A flat servo lead leaves its case through the end wall, and this part has to seal it to IP66 and hold it when someone tugs. The lead has three cores, each 1.5 mm across, side by side at 1.5 mm pitch.

Take the seam between cover and shell as datum. The cover's wall is 1.35 mm thick and has a notch 6.5 mm wide and 3.8 mm deep, open at the seam, where the shell's rim and the case gasket close it. The lead's centre lies 2 mm below the seam. That thickness is what a recess inside, 8.2 mm wide and 0.9 mm deep, leaves of a 2.25 mm wall. The edge of the control board stands 1.15 mm from the recess's floor. Just above the seam, the case gasket crosses the notch in a groove 1.1 mm high and needs something behind it there. Outside, a moving bracket passes 15.6 mm from the wall.

The case is screwed shut over the part. We need 50,000 a year.

The closing of the case can do the sealing. The neck is 0.2 mm larger than the notch on every side, so the shell and notch squeeze it, and it squeezes the lead. That one squeeze both seals and grips, with no glue or clamp.

NBR, pressed in a mould that parts along the lead, suits this. A blade forms the slot, which follows the three cores and the thin webs between them, because a plain flat slot would leave leak paths in the valleys.

A 0.8 mm flange inside is 7.7 mm wide. It cannot pull through the 6.5 mm notch, and it fits the 8.2 mm recess. It rises 1.1 mm above the seam to back the gasket where the notch interrupts its support.

Outside, a tapered boot 3 mm long keeps the lead from bending sharply at the wall and stays well clear of the bracket. Sealing and pull strength are to be tested.

CAD program (OpenSCAD, mm):

```openscad
// Grommet. Boot, neck and inner flange in one; the neck is squeezed between the rear cover's notch and the shell, and so grips the lead.
//
// The seam between cover and shell is at Z = -9, with the cover below it; the wall's outer face is at X = 10, and X points out of the case along the lead.

$fn = 96;

CASE_L = 40;
CASE_X = -10;  // middle of the case
SHELL_BOTTOM = -9;
WALL = 1.35;
END_X = CASE_X + CASE_L / 2;  // the cable end
GROOVE_DEPTH = 1.1;
LEAD_D = 1.5;
LEAD_Z = -11;
NOTCH_W = 6.5;
NOTCH_DEPTH = 3.8;
BOOT_L = 3;
GROMMET_LIP = 0.6;
GROMMET_SQUEEZE = 0.2;  // squeeze on each side of the neck

low = SHELL_BOTTOM - NOTCH_DEPTH;
inside = END_X - WALL - 0.1;
eps = 0.01;


// A block from x0 to x1 and z0 to z1, centred across the lead.
module block(x0, x1, width, z0, z1) {
    translate([x0, -width / 2, z0])
        cube([x1 - x0, width, z1 - z0]);
}


// A rounded rectangle whose sides and corners lean inward by the taper.
module tapered_boot(width, height, length, radius, taper) {
    hull()
        for (x = [-1, 1], y = [-1, 1])
            translate([x * (width / 2 - radius), y * (height / 2 - radius), 0])
                cylinder(h = length, r1 = radius, r2 = radius - length * tan(taper));
}


module lead_slot() {
    for (i = [-1:1])
        translate([i * LEAD_D, 0])
            circle(d = LEAD_D);
    square([2 * LEAD_D, 0.5], center = true);  // the webs between the cores
}


difference() {
    union() {
        // neck, sunk into the flange and the boot
        block(inside - eps, END_X + 0.1, NOTCH_W + 2 * GROMMET_SQUEEZE,
              low - GROMMET_SQUEEZE, SHELL_BOTTOM + GROMMET_SQUEEZE);
        block(inside - 0.8, inside, NOTCH_W + 2 * GROMMET_LIP,
              low - GROMMET_LIP, SHELL_BOTTOM + GROOVE_DEPTH);  // it rises to back the gasket
        translate([END_X, 0, LEAD_Z])
            rotate([90, 0, 90])
                tapered_boot(NOTCH_W + 2 * GROMMET_LIP, NOTCH_DEPTH + 2 * GROMMET_LIP,
                             BOOT_L, radius = 1, taper = 8);
    }
    translate([END_X - BOOT_L, 0, LEAD_Z])
        rotate([90, 0, 90])
            linear_extrude(2 * BOOT_L + eps)
                lead_slot();
}
```
